The front end of a stirrer's motor has to carry a shaft bearing and close the frame. Lengths run back from its outer face.

- Bearing: a 16 mm bronze ball, 11 mm long, centred at 4 mm. It must swivel into line with the rear one. A spring pushes it forward with about 25 N. The shaft is 7.91 mm.
- Frame: a tube of 82 mm bore, whose edge is folded over a 3 mm corner radius.
- Stator: its end is at 27 mm, and is free for seating outside 79 mm diameter.
- Two 4.17 mm bolts, 35.5 mm to the left and right of the axis, clamp it to the stator. A hanger under their nuts brings 47 N and 1 N m.
- Oil felts of 30.8 mm lie on both sides under caps, held by four 2 mm rivets evenly spaced on a 40 mm circle, the first 18° clockwise from the top, seen from the front. Oil must pass between them.
- A 5 mm oil tube enters from above at 6 mm.
- Draw tools must also serve the rear end, which adds air holes.
- 3,000 a year.

I draw this as a cup from 1 mm DC01. The same tools form the rear end, which is only pierced further.

Two pressed cups won't hold fixed bearing bores in line. The bearing therefore sits in a cone pressed 3 mm out of the face, its wall at 35° to the axis. The cone touches the ball on a 13 mm circle and lets it swivel. The 10 mm centre hole leaves 1 mm round the shaft.

The skirt is 82 mm across and 27 mm long, so its rim lands on the stator outside the coil insulation. The rim is ground, because it sets how square the face stands. The bolts pass 2.4 mm inside the skirt's wall, which backs the thin face where the hanger pulls.

Three 4 mm holes on a 25 mm circle join the felts on the two sides, and lie wholly under them. The oil tube's hole is 4.9 mm, so the 5 mm tube presses in and stays.

The model, in FreeCAD:

```python
"""End shield."""

import math
import FreeCAD as App
import Part
from FreeCAD import Vector

SHEET = 1
MOTOR_D, SKIRT, SHIELD_R = 84, 27, 3
FRAME_BORE = MOTOR_D - 2 * SHEET
SHIELD_D = FRAME_BORE
OILER_Z = 6
TUBE_HOLE = 4.9
STUD_X = 35.5
STUD_HOLE = 4.5
RIVET_CIRCLE = 20
RIVET_ANGLE = 72
RIVET_HOLE = 2.1
BALL_D = 16
BALL_Z = -4
SOCKET_ANGLE, SOCKET_H, SOCKET_HOLE, OIL_HOLES, OIL_HOLE, OIL_CIRCLE = 35, 3, 10, 3, 4, 12.5


def bent_line(points):
    """Edges through the points, in order: straight legs with a three-point arc at each bend."""
    edges = [Part.makeLine(points[0], points[1])]
    for i in range(1, len(points) - 1, 3):
        edges.append(Part.Arc(*points[i:i + 3]).toShape())
        edges.append(Part.makeLine(points[i + 2], points[i + 3]))
    return edges


def strip(points, radii, thickness):
    """Section of bent sheet: one face runs through the points, and the metal lies to its right."""
    points = [Vector(x, 0, z) for x, z in points]
    legs = [(q - p).normalize() for p, q in zip(points, points[1:])]
    # Points along the face, each with the direction of travel there
    path = [(points[0], legs[0])]
    for corner, a, b, radius in zip(points[1:-1], legs, legs[1:], radii):
        half = a.getAngle(b) / 2
        setback = radius * math.tan(half)
        middle = corner + (b - a).normalize() * (radius / math.cos(half) - radius)
        path += [(corner - a * setback, a), (middle, (a + b).normalize()), (corner + b * setback, b)]
    path.append((points[-1], legs[-1]))

    face = [p for p, d in path]
    back = [p + Vector(0, 1, 0).cross(d) * thickness for p, d in path]
    edges = bent_line(face) + [Part.makeLine(face[-1], back[-1])]
    edges += bent_line(back[::-1]) + [Part.makeLine(back[0], face[0])]
    return Part.Face(Part.Wire(edges))


def polar_places(radius, count, turn=0):
    angles = [math.radians(turn + i * 360 / count) for i in range(count)]
    return [(radius * math.cos(a), radius * math.sin(a)) for a in angles]


def rivet_places(turn=RIVET_ANGLE):
    return polar_places(RIVET_CIRCLE, 4, turn)


def shield_pressing(skirt=SKIRT):
    """A cup with a cone in its floor that the bearing's ball seats in."""
    slope = math.radians(SOCKET_ANGLE)
    cone = [((BALL_D / 2 + SHEET - (z - BALL_Z) * math.sin(slope)) / math.cos(slope), z) for z in (SOCKET_H, 0)]
    section = strip([(0, SOCKET_H), *cone, (SHIELD_D / 2, 0), (SHIELD_D / 2, -skirt)], [2 * SHEET, SHEET, SHIELD_R], SHEET)
    return section.revolve(Vector(0, 0, 0), Vector(0, 0, 1), 360)


def shield_holes():
    """Diameter and places of the holes in both shields' faces."""
    return [(SOCKET_HOLE, [(0, 0)]), (OIL_HOLE, polar_places(OIL_CIRCLE, OIL_HOLES)), (RIVET_HOLE, rivet_places()), (STUD_HOLE, polar_places(STUD_X, 2))]


shield = shield_pressing()
for d, places in shield_holes():
    for x, y in places:
        shield = shield.cut(Part.makeCylinder(d / 2, 2 * SKIRT, Vector(x, y, -SKIRT)))
shield = shield.cut(Part.makeCylinder(TUBE_HOLE / 2, MOTOR_D, Vector(0, 0, -OILER_Z), Vector(0, 1, 0)))

result = shield
Part.show(result)
```
